Two main pivots of a prosthetic knee each need a shaft that ties a pair of side links together and turns in needle bearings. Distances run outward from the middle plane, in mm.

- Bearings: full-complement cups for a 12 shaft, from 11.3 to 21.3 on each side. Their rollers run directly on the shaft.
- Side links: inner faces at 22.1, each with a socket of 12.02 bore and 4 depth.
- A countersunk M6 × 10 screw comes through each link, its head flush at 29.6.
- Proof load: 7 kN from one link, 3.2 kN from the other, in the same direction.
- Motion: rocking at every step, over 3 million steps, in grease.
- Quantity: 1,600 a year.

Rollers without an inner ring need a hard, ground track of exactly 12 mm. Ground, hardened shafting is sold that way, so the part is a sawn length, faced at both ends. No grinding is needed in the shop.

It is 52.2 mm long and fills both sockets. The links' load thus passes through the sockets, and the screws only hold the links on.

At proof, 7 kN acts 7.8 mm outside the bearing's middle: 55 N m, or about 330 MPa with the end hole counted. That is modest for this steel.

The screws reach 6.5 mm into the shaft. The threads are 8 mm deep in holes drilled 9.5 mm, so the shaft stays solid between them. A 1 mm counterbore of 6.2 mm at each mouth gives room for the screw's plain shank.

The model, in CadQuery:

```python
"""Pivot shaft."""

from math import radians, tan
import cadquery as cq

END_PLAY = 0.1
LEAD_IN = 0.5
BREAK = 0.3
DRILL_POINT = 0.5 / tan(radians(59))  # height of a drill's point for each mm of its diameter
WASHER = 0.5
FRAME = 21.5  # half the width of the parts that hold the bearings
LINK_INSIDE = FRAME + WASHER + END_PLAY
MAIN_BEARING = (12, 16, 10)  # shaft, outside, width
SHAFT_D = MAIN_BEARING[0]
SHAFT_SOCKET = 4
PIVOT_SCREW = 6
SHAFT_LENGTH, SHAFT_TAPPED, SHAFT_DRILLED = 2 * (LINK_INSIDE + SHAFT_SOCKET), 8, 9.5  # solid between its short threads, where it bends most
SHANK_D, SHAFT_SHANK = 6.2, 1  # room for the plain shank of an M6 screw


def half_section(*points):
    """The half section (radius, z) of a round piece, to be revolved about z."""
    return cq.Workplane("XZ").polyline(points).close()


def drilled(d, depth):
    """A drilled hole that runs down from the origin and ends in the drill's point."""
    section = half_section((0, 0), (d / 2, 0), (d / 2, -depth), (0, -depth - d * DRILL_POINT))
    return section.revolve(360, (0, 0), (0, 1))


def mouth(d, size=LEAD_IN):
    """The lead-in chamfer of a hole that runs down from the origin."""
    section = half_section((0, 0), (d / 2 + size, 0), (d / 2 - size, -2 * size), (0, -2 * size))
    return section.revolve(360, (0, 0), (0, 1))


hole = (
    drilled(PIVOT_SCREW - 1, SHAFT_DRILLED)
    .union(cq.Workplane("XY").circle(PIVOT_SCREW / 2).extrude(-SHAFT_TAPPED))
    .union(cq.Workplane("XY").circle(SHANK_D / 2).extrude(-SHAFT_SHANK))
    .union(mouth(SHANK_D, BREAK))
    .translate((0, 0, SHAFT_LENGTH / 2))
)

shaft = (
    cq.Workplane("XY")
    .circle(SHAFT_D / 2)
    .extrude(SHAFT_LENGTH / 2, both=True)
    .edges("%CIRCLE and (>Z or <Z)")
    .chamfer(BREAK)
    .cut(hole)
    .cut(hole.mirror("XY"))
)

result = shaft
```
